When the operator of a power broom squeezes a trigger, a cable turns this crank and the crank draws a clutch collar 5 mm along its shaft. It is welded to an upright 16 mm hub, 94 mm behind the shaft's axis. The collar's neck is 40 mm in diameter and its groove 12 mm wide; the crank works in the groove from 21 mm above the axis, or below it on the machine's left, beside a 58 mm lip. A second finger, welded to the hub's other end, works in the groove on the far side of the neck. The cable pulls rearwards, 170 mm across from the hub and 2 mm ahead of it. A gear reaches 86 mm behind the shaft's axis, though just under 84 mm at the crank's height, and the cable's stop plate stands at 110 mm. The collar needs up to 110 N. Two per machine make 3,000 a year, working in damp and grit.

A 170 mm arm against a 94 mm finger turns 110 N at the collar into 61 N at the cable, for 9 mm of cable travel.

Finger and arm are one flat 4 mm plate, laser cut. It lies just clear of the 40 mm neck and bears on the lip, which stands 29 mm from the axis. The finger's tip is a 10 mm round, so it rolls in the 12 mm groove as the crank swings.

If this finger took the whole 110 N, it would see about 90 MPa where it narrows; S355 leaves ample reserve in so slim a shape. The arm tapers from 19 mm at the hub to 12 mm at the 4 mm cable hole. That keeps it behind the gear at rest and, swung 9 mm back, still 3 mm off the stop plate. It is zinc plated after welding.

The part in CadQuery (millimetres):

```python
"""Steering crank. The origin is on the hub's axis, in the plate's face nearer the shaft; +y points to the machine's rear."""

from math import cos, radians, sin
import cadquery as cq


def polar(r, angle, about=(0, 0)):
    return about[0] + r * cos(radians(angle)), about[1] + r * sin(radians(angle))


MODULE = 3
PINION_TEETH = 14
GEAR_TEETH = 56
CENTRES = MODULE * (PINION_TEETH + GEAR_TEETH) / 2
AXLE = (745, 190)
CLUTCH_AXIS = polar(CENTRES, 30, AXLE)
COLLAR_X = 100
COLLAR_LIP = 4
STEER_PIVOT = (COLLAR_X + COLLAR_LIP + 5.1, 930)
STEER_EYE = (170, -2)
STEER_T = 4
STEER_HUB = 16
STEER_FINGER = STEER_PIVOT[1] - CLUTCH_AXIS[0]


def slab(outline, t):
    return cq.Workplane("XY").polyline(outline).close().extrude(t)


def rounds(points, d, t):
    return cq.Workplane("XY").pushPoints(points).circle(d / 2).extrude(t)


def make_steer_finger():  # with a separate finger on the hub's other end it makes a fork round the collar's neck
    return (
        slab([(-3, -STEER_FINGER), (4, -STEER_FINGER), (4, -68), (11, 0), (-11, 0), (-3, -42)], STEER_T)
        .union(rounds([(0, -STEER_FINGER)], 10, STEER_T))
        .union(rounds([(0, 0)], STEER_HUB + 10, STEER_T))
        .faces(">Z")
        .workplane(origin=(0, 0, 0))
        .hole(STEER_HUB + 0.2)
    )


x, y = STEER_EYE
result = (
    make_steer_finger()
    .union(slab([(9, y - 6), (x, y - 6), (x, y + 6), (6, 11), (9, 0)], STEER_T))
    .union(rounds([STEER_EYE], 12, STEER_T))
    .faces(">Z")
    .workplane(origin=(0, 0, 0))
    .pushPoints([STEER_EYE])
    .hole(4)
)
```
